Guardrail planks of 150 x 27 mm rest on edge in this bracket, two side by side where their ends lap, and are nailed through it. It is fixed to the flat face of a steel post, 34.9 mm square with 4 mm corners, and the planks lie between that face and the bracket's far side. A person's weight can press down with 1.25 kN on either plank, or on a single plank that stands as far out as the bracket lets it; a push towards the floor loads the far side with 0.3 kN. The site is wet and the handling rough. Each post has two, so 8,000 a year.

Two planks need 54 mm. I leave 66.6 mm between post and outer leg, for swollen or bowed wood. A single plank may then stand with its middle 53 mm out, and 1,250 N bends the bar with 66 N m.

One S355MC flat bar of 31.75 x 6.35 mm has 213 mm³, so it sees 311 MPa, below its 355 MPa yield; a 5 mm bar would yield. The bar is cropped, pierced and bent twice: a 39 mm tab down the post, a ledge, and a leg 98 mm high. The tab's edges lie over the post's rounded corners, and the weld runs in the grooves there.

The inside radius equals the thickness, since a tighter bend could crack. That holds for S355MC, the cold-forming grade; ordinary structural S355 needs a wider bend, so it must not be swapped in. The 6 mm nail hole is 63 mm above the ledge, well away from the bend. Zinc follows after welding.

The part in CadQuery (millimetres):

```python
"""Bracket. Origin: on the post's face, level with the ledge."""

import cadquery as cq

INCH = 25.4
BRACKET_T = INCH / 4        # the next stock size over 5, to bear 1.25 kN
BRACKET_W = 1.25 * INCH
BRACKET_OUT = 73
BRACKET_UP = 98
BRACKET_TAB = 39
BRACKET_R = BRACKET_T       # inside; a tighter bend would crack
NAIL = 6                    # nail hole
NAIL_DOWN = 35

outer = BRACKET_R + BRACKET_T  # outside bend radius
bracket = (
    cq.Workplane("XZ")
    .moveTo(0, -BRACKET_TAB)
    .lineTo(0, -outer)
    .tangentArcPoint((-outer, 0), relative=False)
    .lineTo(outer - BRACKET_OUT, 0)
    .tangentArcPoint((BRACKET_T - BRACKET_OUT, BRACKET_R), relative=False)
    .lineTo(BRACKET_T - BRACKET_OUT, BRACKET_UP)
    .lineTo(-BRACKET_OUT, BRACKET_UP)
    .lineTo(-BRACKET_OUT, BRACKET_R)
    .tangentArcPoint((outer - BRACKET_OUT, -BRACKET_T), relative=False)
    .lineTo(-outer, -BRACKET_T)
    .tangentArcPoint((-BRACKET_T, -outer), relative=False)
    .lineTo(-BRACKET_T, -BRACKET_TAB)
    .close()
    .extrude(BRACKET_W / 2, both=True)
)
nail_hole = (
    cq.Workplane("YZ")
    .center(0, BRACKET_UP - NAIL_DOWN)
    .circle(NAIL / 2)
    .extrude(-BRACKET_OUT)
)

result = bracket.cut(nail_hole)
```
